- Fixed gear round which a robot's turret drives itself. Heights are from the top of the slewing ring's inner race.
- Inner race: bore 90 mm, ten 9 mm through holes on a 116 mm circle. M8 screws from above pass gear and race into the base.
- Turret floor: turns round the gear with a 140 mm hole, from 4 to 19 mm up.
- Pinion: module 2.5, 18 teeth, 20°, its axis 97.5 mm from the centre, toothed from 20.6 to 48 mm. The ratio is 60 to 18.
- A cable slip ring hangs in the middle: body 78 mm, spigot 81.9 mm, flange 100 mm across resting at 46 mm, with four M4 screws on a 91 mm circle.
- Torque: 300 N m rated, 420 N m when the clutch slips.
- Greased, under covers. 40 a year.

Sixty teeth of module 2.5 give a pitch circle of 150 mm, so the slipping clutch loads a tooth with 420 / 0.075 = 5.6 kN. Over a face of 24 mm that is roughly 220 MPa at the root. I choose 42CrMo4, hobbed and then hardened on the teeth only.

The blank is turned in steps. A short spigot of 89.8 mm centres it in the race. Above that a neck of 134 mm passes the turret floor with 3 mm all round, and lifts the teeth to 22 mm, clear of the floor.

The ten screw holes run through the whole gear. Outside them 9 mm of metal remain to the tooth roots, and their heads clear the slip ring's flange by 1.5 mm.

The bore is 82 mm, so the slip ring drops in from above and its spigot centres it. Four M4 threads in the top face hold its flange.

The model, in CadQuery:

```python
"""Slew gear. The top of the slewing ring's inner race, from which the brief counts heights, is at z = 438."""

import math
import cadquery as cq

RING_BORE = 90
TURRET_FLOOR = 442
SLEW_MODULE = 2.5
SLEW_TEETH = 60
GEAR_Z = (460, 484)
PITCH = {4: 0.7}
CLEARANCE = {8: 9}
BORE = 82
LEAD = 0.5


def polar(radius, angle):
    return radius * math.cos(math.radians(angle)), radius * math.sin(math.radians(angle))


def gear_teeth(plane, module, teeth, backlash=0.15):
    """An involute spur gear's outline, 20 degrees, with a tooth on +x."""
    radius, involute = module * teeth / 2, lambda a: math.degrees(math.tan(a) - a)
    base, root, tip = radius * math.cos(math.radians(20)), radius - 1.25 * module, radius + module

    def half(r):
        return 90 / teeth - math.degrees(backlash / 2 / radius) + involute(math.radians(20)) - involute(math.acos(min(base / r, 1)))

    foot = root + 0.35 * module
    flank = [(root, half(foot) + math.degrees((0.35 - teeth / 450) * module / root))]
    flank += [(r, half(r)) for r in (foot + (tip - foot) * k / 5 for k in range(6))]
    for k in range(teeth):
        angle = 360 * k / teeth
        up = [polar(r, angle - a) for r, a in flank]
        down = [polar(r, angle + a) for r, a in flank[::-1]]
        plane = plane.lineTo(*up[0]) if k else plane.moveTo(*up[0])
        plane = (
            plane.lineTo(*up[1])
            .spline(up[2:], includeCurrent=True)
            .threePointArc(polar(tip, angle), down[0])
            .spline(down[1:-1], includeCurrent=True)
            .lineTo(*down[-1])
        )
    return plane.close()


def slew_gear_blank():
    bottom, seat = TURRET_FLOOR - 10, TURRET_FLOOR - 4
    low, top = GEAR_Z
    bore, spigot, body, rim = BORE / 2, (RING_BORE - 0.2) / 2, 134 / 2, SLEW_MODULE * (SLEW_TEETH + 2) / 2

    # a lead-in chamfer on each square outer edge
    blank = (
        cq.Workplane("XZ")
        .polyline([
            (bore + LEAD, bottom), (spigot - LEAD, bottom), (spigot, bottom + LEAD),
            (spigot, seat), (body - LEAD, seat), (body, seat + LEAD),
            (body, low), (rim - LEAD, low), (rim, low + LEAD),
            (rim, top - LEAD), (rim - LEAD, top),
            (bore + LEAD, top), (bore, top - LEAD), (bore, bottom + LEAD),
        ])
        .close()
        .revolve(360, (0, 0, 0), (0, 1, 0))
    )

    # clearance holes for the gear screws
    blank = blank.faces(">Z").workplane(origin=(0, 0, top)).polarArray(116 / 2, 18, 360, 10).hole(CLEARANCE[8])

    # threaded holes for the slip ring; a blind one is drilled two pitches further
    size, depth = 4, 11.5
    for diameter, deep in ((size, depth), (round(size - PITCH[size] + 0.01, 1), depth + 2 * PITCH[size])):
        blank = blank.faces(">Z").workplane(origin=(0, 0, top)).polarArray(91 / 2, 45, 360, 4).hole(diameter, deep)
    return blank


def hobbed(blank, module, teeth, z0, z1):
    around = cq.Workplane("XY", origin=(0, 0, z0)).circle(module * (teeth + 4) / 2)
    return blank.cut(gear_teeth(around, module, teeth).extrude(z1 - z0))


result = hobbed(slew_gear_blank(), SLEW_MODULE, SLEW_TEETH, *GEAR_Z)
```
